Please close the blind side of a hinge on a medical arm. A steel pin's head lies in a round recess there and must be kept from dust and disinfectant. The recess is 24 across and 7 deep. A groove in its wall starts 3 below the outer face; it is 1.5 wide and 0.5 deep. The pin's head is 16 across, and its top lies 4 below the face.

The cover carries no load. It must go on by hand without tools, stay on when wiped or brushed by a sleeve, and come off with a small screwdriver for service, several times in its life. It should stand no more than 3 proud of the face. We need 6,000 a year.

A cover that is pushed in and prised out again needs a plastic that bends repeatedly without cracking, so it is moulded in PP, in its final colour.

A lid 1.5 thick has a brim 27.2 across that hides the recess's edge and stands 1.6 proud. Below it a skirt 1 thick and 23.9 across enters the recess by 4.3. It passes round the pin's head with room to spare.

A full ring of bead would be stiff to push in. The bead therefore stays only on two opposite tabs, 7 wide, and 1 mm slits beside them let them bend. It stands 0.35 beyond the recess's wall. Its back slopes at 45° and draws the brim down on the groove's upper edge, without rattle. A back that is just level with the recess's wall 3 below the face would only touch that edge, and the relaxed tabs would pull nothing. It therefore lies 0.15 higher, which keeps the tabs bent by as much and leaves 0.2 of the bead in the groove. A notch 5 wide and 0.7 high under the brim takes the screwdriver. If it ran 1.6 in, right to the recess's edge, it would let disinfectant into the 0.05 gap beside the skirt. It is therefore only 1 deep, so that 0.6 of the brim still lies on the face there.

The part in CadQuery (millimetres):

```python
"""Shoulder pin cap."""

import math
import cadquery as cq

CATCH_LAND = 3
CAP_BEAD = 0.35
RECESS = 12

PIN_CAP, CAP_BRIM, CAP_SKIRT, SKIRT_T, CAP_TAB, CAP_SLIT = 1.6, 1.6, 4.3, 1, 7, 1
CAP_DRAW, PRY_LAND = 0.15, 0.6  # the seated tabs stay bent so far, and draw the brim down; so much of it lies on the face behind the notch

pry_notch = cq.Workplane("XY").box(5, 2 * CAP_BRIM, 0.7, centered=(True, False, False)).translate((0, RECESS + PRY_LAND, 0))

brim, skirt, bead = RECESS + CAP_BRIM, RECESS - 0.05, RECESS + CAP_BEAD
inside, back = skirt - SKIRT_T, CAP_DRAW - CATCH_LAND - CAP_BEAD

lean = math.atan2(0.1, PIN_CAP)
reach = 0.6 / math.tan((math.pi / 2 + lean) / 2)  # from the brim's corner to the ends of its rounding

cap = (
    cq.Workplane("XZ")
    .moveTo(0, PIN_CAP)
    .lineTo(brim - 0.1 - reach, PIN_CAP)
    .tangentArcPoint((brim - 0.1 + reach * math.sin(lean), PIN_CAP - reach * math.cos(lean)), relative=False)
    .lineTo(brim, 0)
    .lineTo(skirt, 0)
    .lineTo(skirt, back + bead - skirt)
    .lineTo(bead, back)
    .lineTo(bead, back - 0.3)
    .lineTo(skirt - 0.2, -CAP_SKIRT)
    .lineTo(inside + 0.05, -CAP_SKIRT)
    .lineTo(inside - 0.05, 0.1)
    .lineTo(0, 0.1)
    .close()
    .revolve(360, (0, 0, 0), (0, 1, 0))
)

# the bead stays only on the tabs, and slits set them free
relief = (
    cq.Sketch()
    .circle(brim)
    .circle(skirt, mode="s")
    .rect(CAP_TAB, 2 * brim, mode="s")
    .rarray(CAP_TAB + CAP_SLIT, 1, 2, 1)
    .rect(CAP_SLIT, 2 * brim)
    .reset()
    .clean()
)
cap = cap.cut(cq.Workplane("XY").placeSketch(relief).extrude(-CAP_SKIRT))

result = cap.cut(pry_notch)
```
